We need 1,500 lids a year to close the resolver chamber at the back of a servo motor, tight to IP65 against coolant and removable for service. The lid fits a shield with a 92 mm H8 bore, 8 mm deep, whose mouth opens to 93.6 mm over the first 2.4 mm, and it is held by four M4 x 12 button-head screws (heads 7.6 mm across) into threads 10 mm deep on a 111 mm circle, 30 degrees from vertical. Inside, a bracket rises 1 mm past the joint face, up to 40.5 mm from the axis; outside, the shield is 109 mm across its round, with flats 66 mm wide and 110 mm apart at top and bottom, whose corners carry the threads, and there is 36 mm of free room behind the joint.

The seal goes on a spigot, so tightness doesn't depend on how hard the four screws pull. The spigot is 91.96 mm across and 7 mm long. Its groove, 1.5 mm deep, squeezes a 2 mm O-ring by a quarter, and about 1.9 mm of metal remains behind it.

A356 in a gravity die suits 1,500 a year, since the die is cheap and only the spigot, joint face and holes need cutting. The walls lean by 3 degrees to leave the die.

The lid is 107.5 mm across and 10 mm high, with 3.5 mm over the chamber, so the bracket clears it by 5.5 mm. The screws stand at the lid's edge, so it is scalloped round their heads and they bear on ears 5 mm thick. That leaves 7 mm of screw in the thread, and the heads end below the top.

The model, in FreeCAD:

```python
"""Rear cover."""

import math

import FreeCAD as App
import Part
from FreeCAD import Vector

ROOT_R = 2
BOLT_CIRCLE = 111  # cover screws
BOLT_ANGLE = 30  # from the nearest centre line
LEAD_IN = 0.5
SPIGOT_PLAY = 0.04
CLEARANCE = {2.5: 2.9, 4: 4.5, 5: 5.5}
GROOVE_AT = 2.8  # from the spigot's root
GROOVE_DEPTH = 1.5
GROOVE_WIDTH = 2.7
FRONT_REGISTER_D = 92
COVER_D = 107.5
COVER_H = 10
COVER_DRAFT = 3
COVER_RIM_R = 1.5
COVER_WALL = 3.5
COVER_ROOM_D = 84
COVER_SPIGOT = 7
EAR_R = 5.1
EAR_T = 5
SCALLOP_R = 4.8
SCALLOP_BLEND = 3
COVER_SCREW = 4


def polar(radius, angle):
    return radius * math.cos(math.radians(angle)), radius * math.sin(math.radians(angle))


def four(x, y):
    return [(x, y), (-x, y), (-x, -y), (x, -y)]


UPRIGHT_BOLTS = four(*polar(BOLT_CIRCLE / 2, 90 - BOLT_ANGLE))  # cover screws


def spigot_outline(register, root, length):
    """The outside of a spigot from its root to its tip, with the O-ring's groove; a negative length points forward."""
    r, way = (register - SPIGOT_PLAY) / 2, math.copysign(1, length)
    floor, near, far, tip = register / 2 - GROOVE_DEPTH, root + way * GROOVE_AT, root + way * (GROOVE_AT + GROOVE_WIDTH), root + length
    return [(r, root), (r, near), (floor, near), (floor, far), (r, far), (r, tip - way * LEAD_IN), (r - LEAD_IN, tip)]


def fillet_top(solid, z, radius):
    """Round all the edges that lie at height z."""
    return solid.makeFillet(radius, [e for e in solid.Edges if abs(e.CenterOfMass.z - z) < 0.001])


def lid_outline(z):
    """The scalloped outline of the lid at height z, drawn in by the draft."""
    inset = z * math.tan(math.radians(COVER_DRAFT))
    rim = COVER_D / 2 - inset
    scallop = SCALLOP_R - EAR_T * math.tan(math.radians(COVER_DRAFT)) + inset
    blend = SCALLOP_BLEND - inset

    # the blends touch the rim from inside and the scallop from outside
    pitch, reach, bolt_r = rim - blend, scallop + blend, BOLT_CIRCLE / 2
    swing = math.degrees(math.acos((pitch**2 + bolt_r**2 - reach**2) / (2 * pitch * bolt_r)))

    def at(radius, angle):
        return Vector(*polar(radius, angle), z)

    angles = [90 - BOLT_ANGLE, 90 + BOLT_ANGLE, 270 - BOLT_ANGLE, 270 + BOLT_ANGLE]
    edges = []
    for angle, following in zip(angles, angles[1:] + [angles[0] + 360]):
        bolt = at(bolt_r, angle)
        corners = []
        for a in (angle - swing, angle + swing):
            centre = at(pitch, a)
            outward = at(rim, a) - centre
            inward = (bolt - centre) * (blend / reach)
            middle = outward + inward
            middle.normalize()
            corners.append((at(rim, a), centre + middle * blend, centre + inward))
        (p1, m1, t1), (p2, m2, t2) = corners
        edges += [
            Part.Arc(p1, m1, t1).toShape(),
            Part.Arc(t1, at(bolt_r - scallop, angle), t2).toShape(),
            Part.Arc(t2, m2, p2).toShape(),
            Part.Arc(p2, at(rim, (angle + following) / 2), at(rim, following - swing)).toShape(),
        ]
    return Part.Wire(edges)


def ear_outline(z):
    """The slot-shaped outline of the first ear at height z, drawn in by the draft."""
    x, y = UPRIGHT_BOLTS[0]
    r = EAR_R - z * math.tan(math.radians(COVER_DRAFT))
    low = y - 2 * EAR_R
    a, b = Vector(x + r, y, z), Vector(x - r, y, z)
    c, d = Vector(x - r, low, z), Vector(x + r, low, z)
    return Part.Wire([
        Part.Arc(a, Vector(x, y + r, z), b).toShape(),
        Part.LineSegment(b, c).toShape(),
        Part.Arc(c, Vector(x, low - r, z), d).toShape(),
        Part.LineSegment(d, a).toShape(),
    ])


def cover_skin():
    """The cover's outside: a round lid, scalloped for the heads of the screws on its four ears."""
    lid = Part.makeLoft([lid_outline(0), lid_outline(COVER_H)], True, True)
    lid = fillet_top(lid, COVER_H, COVER_RIM_R)
    ear = Part.makeLoft([ear_outline(0), ear_outline(EAR_T)], True, True)
    ear = fillet_top(ear, EAR_T, LEAD_IN)
    ears = [ear, ear.mirror(Vector(0, 0, 0), Vector(0, 1, 0))]
    ears += [e.mirror(Vector(0, 0, 0), Vector(1, 0, 0)) for e in ears]
    return lid.multiFuse(ears).removeSplitter()


def cover_room():
    mouth, floor = -COVER_SPIGOT - 2, COVER_H - COVER_WALL
    mouth_r = COVER_ROOM_D / 2 + (floor - mouth) * math.tan(math.radians(COVER_DRAFT))
    room = Part.makeCone(mouth_r, COVER_ROOM_D / 2, floor - mouth, Vector(0, 0, mouth))
    return fillet_top(room, floor, 2 * ROOT_R)


points = [(0, 0), *spigot_outline(FRONT_REGISTER_D, 0, -COVER_SPIGOT), (0, -COVER_SPIGOT), (0, 0)]
half = Part.Face(Part.makePolygon([Vector(r, 0, z) for r, z in points]))
spigot = half.revolve(Vector(0, 0, 0), Vector(0, 0, 1), 360)

cover = cover_skin().fuse(spigot).removeSplitter()
cover = cover.cut(cover_room())
for x, y in UPRIGHT_BOLTS:
    cover = cover.cut(Part.makeCylinder(CLEARANCE[COVER_SCREW] / 2, COVER_H + 2, Vector(x, y, -1)))

result = cover.removeSplitter()
Part.show(result)
```
